Needed: 20,000 covers a year for a battery and motor box that works under 3 m of water. The pump hangs from the cover.

Datum: pump axis at the box's sealing face; Y rearward, Z up.

- Box: centred at Y −51. Opening 235 × 159 mm, corner radius 12.5; flange 266 × 190 mm, with a 3 mm sealing cord in a groove along a 243 × 167 mm loop. Twenty holes for 3.5 mm screws: X ±20, ±60, ±100 at Y −141.5 and 39.5; X ±128.5 at Y −117, −79, −23 and 15.
- Pump motor: face at Z 11.5, pilot 22 × 2 mm, four M4 holes on a 36 mm circle at 45°, 8 mm shaft going up into water.
- Pump duct: three seats at Z 27, radius 43 mm, at 30, 150 and 270°.
- Two connectors and a gas valve, M12, at X ±72 and 0, Y −69.
- Two foam floats at X ±88, Y −7, each with two 4.1 mm holes at ±15 mm in Y.
- Hull columns, 17 mm, at X ±128, Y −139 and 41.
- Lithium cells inside.

The cover shares the box's dangers, water outside and lithium inside, so it is moulded in flame-retardant PC-ABS.

The motor's face at Z 11.5 sets the height: a shallow dome with a 3.5 mm roof, its top at Z 15. Six ribs, 14 mm deep, cross its underside. The most loaded one carries a strip 44 mm wide and 155 long. At 0.03 MPa that makes about 4,000 N mm, or roughly 19 MPa at its edge. Two low ribs on top run the other way.

Motor pilot and shaft seal lie in one boss on one axis, so the 8 × 19 × 7 seal runs true to the shaft. Three posts rise to Z 27 for the duct. Four plain pegs hold the floats, which need no screws.

A rim drops 3 mm into the opening with 0.3 mm of play and centres the cover. The 4 mm flange presses flat on the cord and is notched at the hull's columns.

The model, in CadQuery:

```python
"""Box cover. Drawn from the whole robot's origin: the pump's axis stands at Y -17, and the box's sealing face lies at Z 135."""

import math
import cadquery as cq

UP, DOWN = (0, 0, 1), (0, 0, -1)
SIDES = (1, -1)
DRAFT = 1.0
PILOT, CLEAR, BOSS_D = 2.8, 3.8, 8.0  # for thread-forming screws of 3.5
SEAM = 114.0
COLUMN_X, COLUMNS, WELL_D, COLUMN_WALL = 128.0, [(-156.0, 152.0), (24.0, 166.0), (141.0, SEAM)], 11.5, 2.4  # y and top of the columns that take the shell's screws
BOX, BOX_Y, BOX_Z, BOX_WALL = (242.0, 166.0, 16.0), -68.0, (66.0, 135.0), 3.5
FLANGE = 12.0
FLANGE_T = 4.0
BOX_TOP = 150.0
BOX_SCREWS = [(x, BOX_Y + k * (BOX[1] / 2 + 7.5)) for x in range(-100, 101, 40) for k in (-1, 1)]
BOX_SCREWS += [(k * (BOX[0] / 2 + 7.5), BOX_Y + y) for y in (-66, -28, 28, 66) for k in (-1, 1)]
BULKHEADS = [(-72, -86), (72, -86)]
VALVE_AT = (0, -86)
FLOAT_AT = (88.0, -24.0)
FLOAT_PEGS = (-15, 15)
PUMP_Y = -17.0
PUMP_HOLES = [(18 * math.cos(a), PUMP_Y + 18 * math.sin(a)) for a in map(math.radians, (45, 135, 225, 315))]
DUCT_Z = (162.0, 202.0)
DUCT_LUGS = [(43 * math.cos(a), PUMP_Y + 43 * math.sin(a)) for a in map(math.radians, (30, 150, 270))]


def tan(degrees):
    return math.tan(math.radians(degrees))


def level(z, axis=UP):
    """A workplane at height z, centred on the box, that faces along the axis."""
    return cq.Workplane(cq.Plane(origin=(0, BOX_Y, z), xDir=(1, 0, 0), normal=axis))


def box_prism(grow, root, tip, draft=DRAFT):
    """The box's plan, drawn from height root to height tip; it narrows on the way."""
    w, l, r = BOX
    plan = cq.Sketch().rect(w + 2 * grow, l + 2 * grow).vertices().fillet(r + grow)
    return level(root, UP if tip > root else DOWN).placeSketch(plan).extrude(abs(tip - root), taper=draft)


def turned(profile, points, z, axis=UP):
    """Solids of revolution through (radius, height) corners, one at each point."""
    solid = (
        cq.Workplane("XZ")
        .polyline([(r, h * axis[2]) for r, h in profile])
        .close()
        .revolve(360, (0, 0, 0), (0, 1, 0))
        .val()
    )
    return cq.Workplane("XY", origin=(0, 0, z)).pushPoints(points).eachpoint(lambda at: solid.moved(at))


def pegs(points, z, axis, d, length, draft=0.6):
    return turned([(0, 0), (d / 2, 0), (d / 2 - length * tan(draft), length), (0, length)], points, z, axis)


def pilots(points, z, axis, depth, d=PILOT + 0.1, lead=0.4, draft=0.6):
    """Holes with a lead-in."""
    profile = [(0, 0), (d / 2 + lead, 0), (d / 2, lead), (d / 2 - depth * tan(draft), depth), (0, depth)]
    return turned(profile, points, z, axis)


seat, under = BOX_Z[1], BOX_TOP - BOX_WALL

cover = box_prism(-2.3, seat + 1, BOX_TOP).faces(">Z").edges().fillet(3)
cover = cover.union(box_prism(FLANGE, seat, seat + FLANGE_T))
cover = cover.union(box_prism(-BOX_WALL - 0.2, seat + 1, seat - 3, 4))
cover = cover.cut(box_prism(-5.6, seat - 3, under))

# Room at the corners for the hull's columns
columns = [(s * COLUMN_X, y) for s in SIDES for y, _ in COLUMNS[:-1]]
cover = cover.cut(pegs(columns, seat + FLANGE_T, DOWN, WELL_D + 2 * COLUMN_WALL + 2.8, FLANGE_T, DRAFT))

cover = cover.union(pegs([(0, PUMP_Y)], under + 2, UP, 26, 8.7))
cover = cover.union(pegs(DUCT_LUGS, DUCT_Z[0], DOWN, BOSS_D, 13, -0.6))
cover = cover.union(
    level(BOX_TOP - 1).pushPoints([(0, y - BOX_Y) for y in (-68, -104)]).rect(224, 2.2).extrude(7, taper=0.6)
)

# Deep ribs inside bear the water's pressure at 3 m
cover = cover.union(
    level(under + 1, DOWN)
    .pushPoints([(s * x, 0) for s in SIDES for x in (32, 56, 92)])
    .rect(2.6, BOX[1] - 2 * 4.6)
    .extrude(under + 1 - (seat - 2.5), taper=0.6)
)
floats = [(s * FLOAT_AT[0], FLOAT_AT[1] + y) for s in SIDES for y in FLOAT_PEGS]
cover = cover.union(pegs(floats, BOX_TOP - 1, UP, 4.4, 13))

# The pump motor's pilot, and the seat of an 8 x 19 x 7 shaft seal
seal = [(0, 0), (11.05, 0), (11.05, 2.1), (7.5, 2.1), (7.5, 3.2), (9.5, 3.2), (9.5, 10.2), (10, 10.7), (0, 10.7)]
cover = cover.cut(turned(seal, [(0, PUMP_Y)], under))

cover = cover.cut(pegs(PUMP_HOLES, BOX_TOP, DOWN, 4.3, BOX_WALL, 0))
cover = cover.cut(pegs(BULKHEADS + [VALVE_AT], BOX_TOP, DOWN, 12.3, BOX_WALL))
cover = cover.cut(pegs(BOX_SCREWS, seat + FLANGE_T, DOWN, CLEAR, FLANGE_T, 0))
cover = cover.cut(pilots(DUCT_LUGS, DUCT_Z[0], DOWN, 11.5))

result = cover
```
